The output shaft of an RC servo carries the horn and turns the position sensor. Heights run from the top face of the hardened output gear. The gear has 5.6 mm of bore length below that face, nominally 9 mm in diameter and free to be shaped for the joint. Its sleeve, bored 9.1 mm, rises to 4.9 mm. A 9 mm bore bearing spans 4.9 to 8.9 mm and needs a shoulder above it. An 8.5 x 1 mm O-ring seals in a fixed 10.4 mm bore, which ends at 11 mm. From 12.6 to 17.6 mm the horn needs a 17-tooth V serration, 9.5 over 8 mm, with an M4 thread at least 5 mm deep. From below, a sensor tang, split so that it springs, 2.58 mm thick and 4 mm wide, reaches -2.3 mm and must stay clocked to the gear. Loads are 5.9 N m and 196 N sideways at mid-serration. Quantity: 20,000 a year, outdoors.

The weakest section is the 7.8 mm neck under the serration, bored by the M4 thread. Stall torque gives 68 MPa of shear there, which brass bears. Brass also lets thread and serration be cut without any hardening. The shaft is turned and tapped, the serration is broached and runs out into the neck, and flats and slot are milled.

The 9.008 mm journal presses in the bearing, under a 10.2 mm collar. The collar's groove is 8.65 mm in diameter, which squeezes the O-ring by 12%.

Five flats, 8.06 mm across, press into the gear with 0.06 mm of interference. At stall their edges see about 190 MPa. The sixth side stays round, so the shaft fits one way only and the sensor slot is always clocked. That slot is 2.5 mm wide, so a springy tang sits without slack, and its bevelled mouth turns the tang into line. The M4 thread is 7 mm deep.

The model, in build123d:

```python
"""Output shaft. z = 0 is the top face of the output gear; the constants in capitals that end in _Z are heights above the servo's underside."""

import math
from build123d import *

BOSS_Z = 59.3
WHEEL_W = {1: 2, 2: 3.4, 3: 4, 4: 6}
PINION_W = {1: 2.6, 2: 3.9, 3: 4.4, 4: 6.4}
COLLAR_PROUD = 0.2  # how far the collar of the train's first gear stands out below its wheel
EDGE = 0.15  # broken edges of small turned pieces
FLANGE_T = 0.3
WASHER_T = 0.3
DECK_T = 2
MOTOR_Z = 33.2  # front face of the motor, from which the gears' heights are built up
FLOOR_Z = MOTOR_Z + DECK_T
GEAR_1_Z = FLOOR_Z + FLANGE_T + COLLAR_PROUD
CENTRE_WASHER_Z = GEAR_1_Z + WHEEL_W[1] + PINION_W[2]
GEAR_3_Z = CENTRE_WASHER_Z + WASHER_T
BEARING_BORE = 9
BEARING_W = 4
JOURNAL_D = BEARING_BORE + 0.008
UPPER_Z = 52.8
OUTPUT_GEAR_Z = GEAR_3_Z
SHAFT_Z = OUTPUT_GEAR_Z + WHEEL_W[4]  # top face of the output gear
FLAT_ANGLES, FLATS_AF, FLATS_PRESS = (-120, -60, 0, 60, 120), 8, 0.06
FLATS_L, FLATS_OVERRUN, FLATS_CHAMFER = 5.4, 0.2, 0.7
SOCKET_L, SOCKET_W, SOCKET_R, SOCKET_DEPTH, SOCKET_CHAMFER = 5, 2.5, 0.8, 3.5, 0.6
GROOVE_D, GROOVE_W, GROOVE_Z = 8.65, 1.3, 57.5
SPLINE_TEETH, SPLINE_D, SPLINE_ROOT_D, SPLINE_TOP_Z, SPLINE_L = 17, 9.5, 8, 65.5, 5
SPLINE_LAND, SPLINE_CHAMFER, NECK_D, NECK_R, COLLAR_D = 0.1, 0.75, 7.8, 0.5, 10.2
HORN_THREAD = 4
HORN_MOUTH = 4.3
HORN_THREAD_L, HORN_DRILL, HORN_DRILL_L = 7, 3.3, 9.5


def level(z):
    return Plane.XY.offset(z)


def polar(radius, degrees):
    return radius * math.cos(math.radians(degrees)), radius * math.sin(math.radians(degrees))


def turned(profile):
    """The half section of a round piece from (radius, z) points, ready to revolve about Z."""
    with BuildSketch(Plane.XZ) as section:
        Polygon(*profile, align=None)
    return section.sketch


def flats(across, z):
    """What five flats take off a round shaft."""
    with BuildSketch(level(z)) as segments:
        for angle in FLAT_ANGLES:
            with Locations(Location(polar(across / 2, angle), angle)):
                Rectangle(1, across, align=(Align.MIN, Align.CENTER))
    return segments.sketch


def spline_corners():
    """The V serration, anticlockwise: a root, then the two corners of a tip, for each tooth."""
    pitch, land = 360 / SPLINE_TEETH, math.degrees(SPLINE_LAND / SPLINE_D)
    tooth = ((SPLINE_ROOT_D, 0), (SPLINE_D, pitch / 2 - land), (SPLINE_D, pitch / 2 + land))
    return [polar(diameter / 2, k * pitch + angle) for k in range(SPLINE_TEETH) for diameter, angle in tooth]


shoulder, groove, collar, top = (z - SHAFT_Z for z in (UPPER_Z + BEARING_W, GROOVE_Z, BOSS_Z, SPLINE_TOP_Z))
spline_z, journal, rim = top - SPLINE_L, JOURNAL_D / 2, COLLAR_D / 2
with BuildPart() as shaft:
    with BuildSketch(Plane.XZ) as section:
        Polygon((0, -FLATS_L), (journal - FLATS_CHAMFER, -FLATS_L), (journal, FLATS_CHAMFER - FLATS_L), (journal, shoulder), (rim, shoulder),
                (rim, groove), (GROOVE_D / 2, groove), (GROOVE_D / 2, groove + GROOVE_W), (rim, groove + GROOVE_W),
                (rim, collar - EDGE), (rim - EDGE, collar), (NECK_D / 2, collar), (NECK_D / 2, spline_z), (SPLINE_D / 2, spline_z),
                (SPLINE_D / 2, top - SPLINE_CHAMFER), (SPLINE_D / 2 - SPLINE_CHAMFER, top), (0, top), align=None)
        fillet([v for v in section.vertices() if abs(v.X - NECK_D / 2) < 0.01], NECK_R)
    revolve(axis=Axis.Z)
    # Spline
    with BuildSketch(level(top)):
        Circle(COLLAR_D)
        Polygon(*spline_corners(), align=None, mode=Mode.SUBTRACT)
    extrude(amount=-SPLINE_L - NECK_R, mode=Mode.SUBTRACT)
    # Thread for the horn screw, with its countersink
    point, sink = HORN_DRILL / 2 / math.tan(math.radians(70)), (HORN_MOUTH - HORN_THREAD) / 2
    revolve(turned([(0, top), (0, top - HORN_DRILL_L - point), (HORN_DRILL / 2, top - HORN_DRILL_L), (HORN_DRILL / 2, top - HORN_THREAD_L),
                    (HORN_THREAD / 2, top - HORN_THREAD_L), (HORN_THREAD / 2, top - sink), (HORN_MOUTH / 2, top)]), Axis.Z, mode=Mode.SUBTRACT)
    # Flats for the gear, and the socket whose bevelled mouth turns the potentiometer's tang into line
    extrude(flats(FLATS_AF + FLATS_PRESS, -FLATS_L), FLATS_L + FLATS_OVERRUN, dir=(0, 0, 1), mode=Mode.SUBTRACT)
    with BuildSketch(level(-FLATS_L)):
        RectangleRounded(SOCKET_L, SOCKET_W, SOCKET_R)
    extrude(amount=SOCKET_DEPTH, mode=Mode.SUBTRACT)
    chamfer(shaft.faces().sort_by(Axis.Z)[0].inner_wires()[0].edges(), SOCKET_CHAMFER)

result = shaft.part
```
